- Closes the lower end of a small upright vessel in which oil is separated from compressed helium. The oil collects in it.
- Above: a steel shell 88.9 mm across, its end counterbored to 84.9 mm, 6 mm deep.
- Below: a round foot 32 mm in diameter carries the vessel. Its flat top lies 26 mm below the shell's end, on the same axis.
- Inside: a 6.35 mm drain tube hangs down 27 mm off the axis and ends 11 mm below the shell's end. Oil must reach its mouth freely.
- Pressure 21 bar in service, 27.5 bar at proof test.
- 1,500 are needed each year.

This part is a pressure wall, an oil sump and the seat for the foot in one. A dished head drawn from a 2.5 mm blank of DC01 does all three.

The crown has a radius of 84.6 mm and runs into an 11 mm knuckle. At proof pressure the knuckle sees 2.75 × 82.1 × 1.53 / (2 × 2.5) = 69 MPa.

A flat 32 mm across is pressed into the middle, because the foot is flat and would rock on a curved crown. With 32 mm of height, 6 go into the shell's counterbore and 26 reach down to the foot. The rim's lap centres the head and backs the weld.

The dish leaves about 8 mm under the drain tube's mouth, more than the tube's own diameter, so the oil gets in unhindered.

The model, in build123d:

```python
"""Bulk separator bottom, drawn upside down: its rim lies on z = 0, which is 6 mm inside the shell's end, and its flat on top at z = 32."""

from math import asin, cos, radians, sin, sqrt
from build123d import *

X, Y, Z = Vector(1, 0, 0), Vector(0, 1, 0), Vector(0, 0, 1)
ON = (Align.CENTER, Align.CENTER, Align.MIN)
BRAZE_GAP = 0.1
SHELL_WALL = 4
SHELL_Z = 135
PUMP_HEAD_H = 48
SHELL_SPIGOT, SHELL_LAP, HEAD_PLAY = 178, 8, 0.3  # the pump's heads slip over a turned step of its shell, which backs the seam; the play, on the diameter, is the same for every head
WRAP_PITCH = 19
WRAP_STEP, WRAP_INJECTION = 30, 20  # the involute is a chain of arcs of this many degrees; the arc at which oil enters
SUCTION_PORT = Vector(-49, -29, 0)
SUCTION_PIPE_D = 22
INJECTION_PIPE_D = 12
FILLER = Vector(34, 22, 560)
FILLER_D = 14
SUMP_Z = 125
SUMP_STUB = (15, 24)
VESSEL_WALL = 2.5
HEAD_FLAT = 16
LARGE_D, LARGE_HEAD_H, SMALL_D, SMALL_HEAD_H = 127, 34, 88.9, 26
HEAD_LAP, HEAD_SEAT = 6, 0.5  # on the vessels each head sits in a counterbore of its shell and backs the seam: depth, shoulder
ACCUMULATOR_PORTS = {"return": Vector(15, 35, 0), "suction": Vector(15, -33, 0), "bypass": Vector(-30, -15, 0), "gauge": Vector(-20, 30, 0)}
BULK_DRAIN = Vector(-27, 0, 0)
MIST_OUTLET = Vector(30, 25, 0)
MIST_DRAIN = Vector(-47, 0, 0)
QUARTER, THREE_EIGHTHS, HALF, THREE_QUARTERS = (6.35, 0.9, 13), (9.53, 0.9, 19), (12.7, 0.9, 25), (19.05, 1.2, 38)  # tubes: outside, wall, bend radius


def along(point, way=Z, across=None):
    """A place whose z axis points along way; on upright faces its y axis points up."""
    way = Vector(way)
    return Location(Plane(Vector(point), across or (X if abs(way.Z) > 0.999 else Z.cross(way)), way))


def polar(radius, angle):
    return Vector(radius * cos(radians(angle)), radius * sin(radians(angle)), 0)


def boss(points, way, d, length, mode=Mode.ADD):
    with Locations(*[along(point, way) for point in points]):
        Cylinder(d / 2, length, align=ON, mode=mode)


def drill(points, way, d, depth):
    boss(points, way, d, depth, Mode.SUBTRACT)


def drill_size(d):
    return round(20 * d) / 20


def crown_radius(d, height):
    """Crown and knuckle radius of a dished head, the angle at which they meet, and the height of the crown's centre."""
    knuckle = round(0.13 * d)
    return d, knuckle, asin((d / 2 - knuckle) / (d - knuckle)), height - sqrt(d ** 2 - HEAD_FLAT ** 2)


def dome(d, height, less=0):
    """The solid under a dished head's outside, or so much less all round."""
    crown, knuckle, angle, centre = crown_radius(d, height)
    skirt = centre + (crown - knuckle) * cos(angle)
    meet = ((crown - less) * sin(angle), centre + (crown - less) * cos(angle))
    flat = (sqrt((crown - less) ** 2 - (height - less - centre) ** 2), height - less)
    with BuildPart() as solid:
        with BuildSketch(Plane.XZ):
            with BuildLine():
                Polyline(flat, (0, height - less), (0, 0), (d / 2 - less, 0), (d / 2 - less, skirt))
                RadiusArc((d / 2 - less, skirt), meet, less - knuckle)
                RadiusArc(meet, flat, less - crown)
            make_face()
        revolve(axis=Axis.Z)
    return solid.part


def dished_head(d, wall, height, ports, side_ports=()):
    """A torispherical head with a small flat, its rim on z = 0; ports are (place, hole), those in its skirt (height, way, hole)."""
    with BuildPart() as head:
        add(dome(d, height))
        add(dome(d, height, wall), mode=Mode.SUBTRACT)
        for place, hole in ports:
            drill([place], Z, hole, height)
        for z, way, hole in side_ports:
            drill([Z * z], way, hole, d)
    return head.part


def wrap_point(arc, share=0.5, aside=0):
    """A point of the wrap's middle line, or aside of it: a string unwinds from a regular polygon whose girth is the pitch."""
    side = WRAP_PITCH * WRAP_STEP / 360
    return polar(side / 2 / sin(radians(WRAP_STEP / 2)), arc * WRAP_STEP) + polar(arc * side + aside, (arc + share - 0.5) * WRAP_STEP - 90)


def port(tube):
    return drill_size(tube[0] + BRAZE_GAP)


PUMP_HEAD = (SHELL_SPIGOT + HEAD_PLAY + 2 * SHELL_WALL, SHELL_WALL, PUMP_HEAD_H + SHELL_LAP)
LARGE_HEAD, SMALL_HEAD = [(d - 2 * (VESSEL_WALL - HEAD_SEAT) - HEAD_PLAY, VESSEL_WALL, height + HEAD_LAP) for d, height in ((LARGE_D, LARGE_HEAD_H), (SMALL_D, SMALL_HEAD_H))]
HEADS = {  # diameter, wall, height, ports
    "pump bottom": (*PUMP_HEAD, [], [(SHELL_Z + SHELL_LAP - SUMP_Z, Y, SUMP_STUB[0] + 0.2)]),
    "pump top": (*PUMP_HEAD, [(SUCTION_PORT, SUCTION_PIPE_D + 0.2), (wrap_point(WRAP_INJECTION), INJECTION_PIPE_D + 0.2), (FILLER - Z * FILLER.Z, FILLER_D + 0.2)]),
    "vessel head": (*LARGE_HEAD, []),
    "accumulator top": (*LARGE_HEAD, [(place, port(tube)) for place, tube in zip(ACCUMULATOR_PORTS.values(), (HALF, THREE_QUARTERS, THREE_EIGHTHS, QUARTER))]),
    "mist separator top": (*LARGE_HEAD, [(Vector(), 20.1), (MIST_OUTLET, port(HALF)), (MIST_DRAIN, port(QUARTER))]),
    "bulk separator bottom": (*SMALL_HEAD, []),
    "bulk separator top": (*SMALL_HEAD, [(Vector(), port(HALF)), (BULK_DRAIN, port(QUARTER))]),
}

result = dished_head(*HEADS['bulk separator bottom'])
```
